This bracket hangs a laser welding head from a robot's wrist. Datum: the centre of the round face behind it; y up, z forward.

- That face is 84 mm across and has a spigot 59 mm across and 2 high, eight M5 threads on a 68 mm circle starting at 0°, and a 5 mm pin on the same circle at 67.5°, 6 mm proud.
- The head hangs on a tongue 54 mm wide, from z = 2 to 20, with its top at y = −58. Below y = −106 the tongue widens to 82 mm. Its top corners are rounded to 6 mm, and the inside corners where it widens to 3.2 mm.
- The tongue has an M5 thread in each side at y = −80, z = 11, and two 5 mm pin holes in its −x side at y = −66 and −94.
- Worst load: 180 N, 112 mm from the M5 threads.
- A clamp for the head's hoses needs two M6 threads on the rear, clear of the round face.
- 300 a year.

The tongue is held from both sides, so the bracket is a fork: a round top of 41 mm radius that runs down into two cheeks. It is milled from a block of 6061-T6, 25 mm thick, because nearly every cut is a straight pass through the plate.

The slot is 54 mm wide and leaves cheeks of 14 mm. The cheeks end at y = −104, 2 mm above the wider part of the tongue. The slot ends at y = −57.5, 0.5 mm above the tongue. A slot that ended at y = −58, just where the tongue does, would leave no room there: the tongue could bottom before the pin holes line up. One M5 screw clamps each side, and two pins in one cheek take the turning load: 180 × 112 = 20 N m, over pins 28 mm apart, is 720 N each, or 900 N if one pin also takes the whole 180 N. On 5 × 14 mm of aluminium that is 13 MPa.

A 59 mm recess centres the bracket on the spigot, and a 5 mm reamed hole takes the pin that clocks it. The eight face screws sink 10 mm deep, so their heads are out of the way. The M6 threads for the hose clamp sit at y = −48, between the round face and the slot.

The part in CadQuery (millimetres):

```python
"""Head bracket. The round face behind it lies at z = 217 here; y is up and z forward."""

import math
import cadquery as cq

DRILL_POINT = 0.3  # length of a 118 degree point, in diameters
LEAD_IN = 0.5  # chamfer at the mouth of every seat and on every spigot


def polar(radius, angle):
    return radius * math.cos(math.radians(angle)), radius * math.sin(math.radians(angle))


SPACER_CIRCLE = 68
SPACER_END = 217
SPACER_SPIGOT = (59, 2)
BRACKET_R, BRACKET_T, BRACKET_DROP = 41, 25, 104
BRACKET_CHAMFER, BRACKET_BEVEL = 1.5, (42, 4)  # round its front; length and size of the bevel over the fork
SLIDE_W, SLIDE_T, SLIDE_Y, SLIDE_SCREW_Y = 54, 18, (-58, -138), -80
SLIDE_BACK = SPACER_END + 2
SLOT_END = SLIDE_Y[0] + 0.5  # above the tongue, so that it can't bottom before the pin holes line up
SLOT_R = 5.5
BRACKET_FRONT = SPACER_END + BRACKET_T
CHEEK_T = BRACKET_R - SLIDE_W / 2
CHEEK_Z = SLIDE_BACK + SLIDE_T / 2


def turned(corners):
    """Revolves (radius, height) corners about the z axis, with height 0 on the back face."""
    return (
        cq.Workplane("XZ", origin=(0, 0, SPACER_END))
        .polyline(corners)
        .close()
        .revolve(360, (0, 0, 0), (0, 1, 0))
    )


def blind_hole(d, depth, drill_d, drill_depth):
    """A reamed or tapped hole in the back face, with its pilot."""
    r, core = d / 2, drill_d / 2
    return turned(
        [
            (0, 0),
            (r, 0),
            (r, depth),
            (core, depth),
            (core, drill_depth),
            (0, drill_depth + DRILL_POINT * drill_d),
        ]
    )


# A round cap that runs down into a fork.
half_slot = SLIDE_W / 2
part = (
    cq.Workplane("XY", origin=(0, 0, SPACER_END))
    .moveTo(-BRACKET_R, 0)
    .threePointArc((0, BRACKET_R), (BRACKET_R, 0))
    .lineTo(BRACKET_R, -BRACKET_DROP)
    .lineTo(half_slot, -BRACKET_DROP)
    .lineTo(half_slot, SLOT_END - SLOT_R)
    .tangentArcPoint((half_slot - SLOT_R, SLOT_END), relative=False)
    .lineTo(-half_slot + SLOT_R, SLOT_END)
    .tangentArcPoint((-half_slot, SLOT_END - SLOT_R), relative=False)
    .lineTo(-half_slot, -BRACKET_DROP)
    .lineTo(-BRACKET_R, -BRACKET_DROP)
    .close()
    .extrude(BRACKET_T)
    .edges("|Z")
    .edges("<Y")
    .fillet(2)
    .faces(">Z")
    .edges()
    .chamfer(BRACKET_CHAMFER)
)

length, size = BRACKET_BEVEL
part = (
    part.copyWorkplane(cq.Workplane("XY", origin=(0, SLOT_END - 1, BRACKET_FRONT)))
    .slot2D(length + 2 * (size + 1), 2 * (size + 1))
    .cutBlind(-size - 0.5, taper=45)
)

seat_r, seat_depth = SPACER_SPIGOT[0] / 2, SPACER_SPIGOT[1] + 0.5
part = part.cut(
    turned([(0, 0), (seat_r + LEAD_IN, 0), (seat_r, LEAD_IN), (seat_r, seat_depth), (0, seat_depth)])
)

part = (
    part.copyWorkplane(cq.Workplane("XY", origin=(0, 0, BRACKET_FRONT)))
    .polarArray(SPACER_CIRCLE / 2, 0, 360, 8)
    .cboreHole(5.5, 10, 10)
)

dowel_x, dowel_y = polar(SPACER_CIRCLE / 2, 67.5)
part = part.cut(blind_hole(5, 7, 4.8, 7.6).translate((dowel_x, dowel_y, 0)))

for x in (-20, 20):  # for the hose clamp
    part = part.cut(blind_hole(6, 12, 5, 15).translate((x, -48, 0)))

part = (
    part.copyWorkplane(cq.Workplane("YZ", origin=(BRACKET_R, 0, 0)))
    .pushPoints([(SLIDE_SCREW_Y, CHEEK_Z)])
    .cboreHole(5.5, 10, 5, CHEEK_T)
)
part = (
    part.copyWorkplane(cq.Workplane("ZY", origin=(-BRACKET_R, 0, 0)))
    .pushPoints([(CHEEK_Z, SLIDE_SCREW_Y)])
    .cboreHole(5.5, 10, 5, CHEEK_T)
    .pushPoints([(CHEEK_Z, SLIDE_SCREW_Y - 14), (CHEEK_Z, SLIDE_SCREW_Y + 14)])
    .hole(5, CHEEK_T)  # in the cheek at -x
)

result = part
```
